- Rear wall of a wide clothes drawer, never seen from outside. Three per chest, 4,500 a year.
- It stands between two drawer sides, 12 mm thick and 145 mm high, with inner faces 813.8 mm apart.
- Heights are from the lower edge of the sides. 4 mm x 35 mm screws come through each side 40 and 105 mm up.
- The 6 mm bottom panel enters its front face by 5.2 mm, centred about 21 mm up, along the whole width.
- A stiffener under the panel butts on the front face at mid-width, centred 9 mm up, and takes a 4 mm screw from behind.
- Panel and stiffener put up to 40 N of clothes on it. A jerk on the drawer's pull adds about 85 N forwards, through the stiffener.
- The box may be 155 mm high, so that the top drawer clears the chest's front rail, and this wall 20 mm thick.

The side screws set the thickness, because they run into the ends of this board. After the 12 mm sides, 23 mm of each screw is left to hold. In 18 mm MDF there is about 7 mm of board on either side of a 4 mm screw; in 12 mm board there would be 4 mm, and the edge could split. Pilots 25 mm deep reduce that risk further.

The piece is 813.8 mm long, exactly the space between the sides, and 145 mm high, to finish level with them. The bottom's groove is 6.8 mm wide and 6 mm deep. It runs out at both ends, where the sides cover it, so it needs no stopped cut.

One countersunk hole at mid-width, 9 mm up, takes the stiffener's screw below the groove. The upper edges are rounded by 1 mm for hands. Sawn, grooved, bored and painted.

CAD program (FreeCAD, mm):

```python
"""Drawer back."""

import FreeCAD as App
import Part
from FreeCAD import Vector

WIDTH = 900
BOARD = 18
INNER_EASE = 1  # edges that a hand meets inside
GROOVE_D, GROOVE_PLAY = 6, 0.8
WALL = 12
BOX_H = 145
BOX_SCREW_Z = (40, 105)
BOTTOM_T = 6
SLIDE_T = 13.1
INNER_W = WIDTH - 2 * BOARD
BOX_IN_W = INNER_W - 2 * (SLIDE_T + WALL)
BOTTOM_Z = BOARD + (BOTTOM_T + GROOVE_PLAY) / 2
SCREW = 4
PILOT_D, PILOT_DEPTH = round(0.7 * SCREW, 1), 25
GROOVE_W = BOTTOM_T + GROOVE_PLAY

back = Part.makeBox(BOX_IN_W, BOARD, BOX_H, Vector(-BOX_IN_W / 2, 0, 0))
top_edges = [
    e for e in back.Edges
    if e.CenterOfMass.z > BOX_H - 0.01 and abs(e.CenterOfMass.x) < 0.01
]
back = back.makeFillet(INNER_EASE, top_edges)

# groove for the drawer bottom
groove = Part.makeBox(
    BOX_IN_W, GROOVE_D, GROOVE_W,
    Vector(-BOX_IN_W / 2, 0, BOTTOM_Z - GROOVE_W / 2),
)
back = back.cut(groove)

# countersunk screw hole
screw_pos = Vector(0, BOARD, BOARD / 2)
screw_dir = Vector(0, -1, 0)
hole = Part.makeCylinder((SCREW + 0.5) / 2, BOARD, screw_pos, screw_dir)
sink = Part.makeCone(SCREW, 0, SCREW, screw_pos, screw_dir)
back = back.cut(hole.fuse(sink))

# screw pilots
for end in (-1, 1):
    for z in BOX_SCREW_Z:
        pilot = Part.makeCylinder(
            PILOT_D / 2, PILOT_DEPTH,
            Vector(end * BOX_IN_W / 2, BOARD / 2, z), Vector(-end, 0, 0),
        )
        back = back.cut(pilot)

result = back
Part.show(result)
```
